- Must carry a servo's full stall torque, 3.92 N m, through a single rod.
- The rod's 1.8 mm hole should be about 20 mm from the axis, with a choice of directions all round.
- Mates with a 25-tooth spline: 5.9 mm over the teeth, 4 mm long, tapped M3. The servo's boss ends 0.5 mm below the spline.
- The rod's joint sits beside the plate, so its pull also tilts the horn.
- Thumb-push fit, then one screw. Rain and mud.
- 2,000 a year.

A narrow arm would concentrate the bending at its root, so I use a full disc, which spreads it round the hub. It is 45 mm across and 1.8 mm thick, with eight holes at 19.8 mm radius. The rod pulls with 3.92 / 0.0198 = 198 N. That presses on the hole's wall with 198 / (1.8 x 1.8) = 61 MPa, and 1.8 mm of plate remains outside each hole.

A flat disc is weak against tilting. Eight triangular ribs, 1 mm thick, run from the hub out to 12 mm radius and rise 2.6 mm at the hub. They stand on the servo's side of the plate and leave its outer face flat.

The part is moulded in PA6-GF30. Eight ejector pins push near the rim, between the holes, so that the wide plate leaves the mould evenly. The hub's 3.5 mm socket is shorter than the spline, so the screw clamps it firmly on the shaft's end.

CAD program (build123d, mm):

```python
"""Disc horn, lying hub up: the outer face is at z = 0, and the side toward the servo looks up."""

import math
from build123d import *

LEAD_IN = 0.2
SPLINE_TEETH = 25
SPLINE_D = 5.9
SPLINE_ROOT = 5.3
SPLINE_ANGLE = 90
ARM_T = 1.8
ARM_EDGE = 0.4
HOLE_D = 1.8
FINE_HOLE_D = 1.6
HUB_D, HUB_H, HUB_DEEP, HUB_BLEND, HORN_HOLE_D, DRAFT = 9.4, 5.6, 3.5, 0.8, 3.4, 1
HORN_GRIP, HORN_RELIEF, HORN_MOUTH = 0.005, 0.05, 0.35  # radial: a thumb's push fit on the spline's flanks, clear of its tips and roots
SLEEVE_MARK_D, PIN_MARK_D, PIN_MARKS_R, MARK_DEEP = 3.2, 4, 17.7, 0.1  # the ejectors' marks
HEAD_SEAT_D, HEAD_SEAT_DEEP = 6, 0.7
DISC_D, DISC_HOLES_R, RIBS, RIB_TO, RIB_T, RIB_H = 45, 19.8, 8, 12, 1, 2.8
UP = (Align.CENTER, Align.CENTER, Align.MIN)


def level(z):
    return Plane.XY.offset(z)


def polar(r, angle):
    return r * math.cos(angle), r * math.sin(angle)


def rod(d, z0, z1, places=((0, 0),), mode=Mode.ADD):
    """Upright cylinders from z0 to z1 in the part that is being built."""
    with Locations(*[(x, y, z0) for x, y in places]):
        Cylinder(d / 2, z1 - z0, align=UP, mode=mode)


def bore(d, z0, z1, places=((0, 0),)):
    rod(d, z0, z1, places, Mode.SUBTRACT)


def countersink(d, z, way, places=((0, 0),), size=LEAD_IN):
    """A 45 degree lead-in at the mouth of a hole; way is +1 where the mouth looks up."""
    with Locations(*[Location((x, y, z), (0 if way < 0 else 180, 0, 0)) for x, y in places]):
        Cone(d / 2 + size, d / 2, size, align=UP, mode=Mode.SUBTRACT)


def spline_socket():
    """Corners of the hole for the 25-tooth servo spline."""
    point, half = SPLINE_ROOT / 2 - HORN_GRIP, math.radians(SPLINE_ANGLE / 2)
    side = [(r, half - math.asin(point / r * math.sin(half))) for r in (SPLINE_ROOT / 2 + HORN_RELIEF, SPLINE_D / 2 + HORN_RELIEF)]
    tooth = [(r, -a) for r, a in reversed(side)] + side
    return [polar(r, 2 * math.pi * k / SPLINE_TEETH + a) for k in range(SPLINE_TEETH) for r, a in tooth]


def horn(plate, holes, fine_holes=(), pin_marks=(), ribs=0):
    """A plate with link holes, and the hub that takes the spline. An ejector sleeve leaves its mark round each fine hole."""
    with BuildPart() as part:
        extrude(plate, ARM_T, dir=(0, 0, 1))
        fillet(part.edges().group_by(Axis.Z)[-1], ARM_EDGE)
        Cone(HUB_D / 2 + HUB_H * math.tan(math.radians(DRAFT)), HUB_D / 2, HUB_H, align=UP)
        fillet(part.edges().group_by(Axis.Z)[-1], ARM_EDGE)
        fillet(part.faces().filter_by(Plane.XY).sort_by(Axis.Z)[-2].inner_wires()[0].edges(), HUB_BLEND)
        if ribs:
            with BuildPart(mode=Mode.PRIVATE) as rib:
                with BuildSketch(Plane.XZ):
                    Polygon((HUB_D / 2 - 0.5, ARM_T), (RIB_TO, ARM_T), (HUB_D / 2 - 0.5, ARM_T + RIB_H), align=None)
                extrude(amount=RIB_T / 2, both=True)
            with PolarLocations(0, ribs):
                add(rib.part)
        with BuildSketch(level(HUB_H)):
            Polygon(*spline_socket(), align=None)
        extrude(amount=-HUB_DEEP, mode=Mode.SUBTRACT)
        countersink(SPLINE_ROOT, HUB_H, 1, size=HORN_MOUTH + HORN_RELIEF)
        bore(HORN_HOLE_D, 0, HUB_H)
        bore(HEAD_SEAT_D, 0, HEAD_SEAT_DEEP)
        for d, deep, places in ((HOLE_D, ARM_T, holes), (FINE_HOLE_D, ARM_T, fine_holes), (SLEEVE_MARK_D, MARK_DEEP, fine_holes), (PIN_MARK_D, MARK_DEEP, pin_marks)):
            if places:
                bore(d, ARM_T - deep, ARM_T, places)
    return part.part


with BuildSketch() as plate:
    Circle(DISC_D / 2)
step = 2 * math.pi / RIBS

result = horn(plate.sketch, [polar(DISC_HOLES_R, k * step) for k in range(RIBS)], pin_marks=[polar(PIN_MARKS_R, (k + 0.5) * step) for k in range(RIBS)], ribs=RIBS)
```
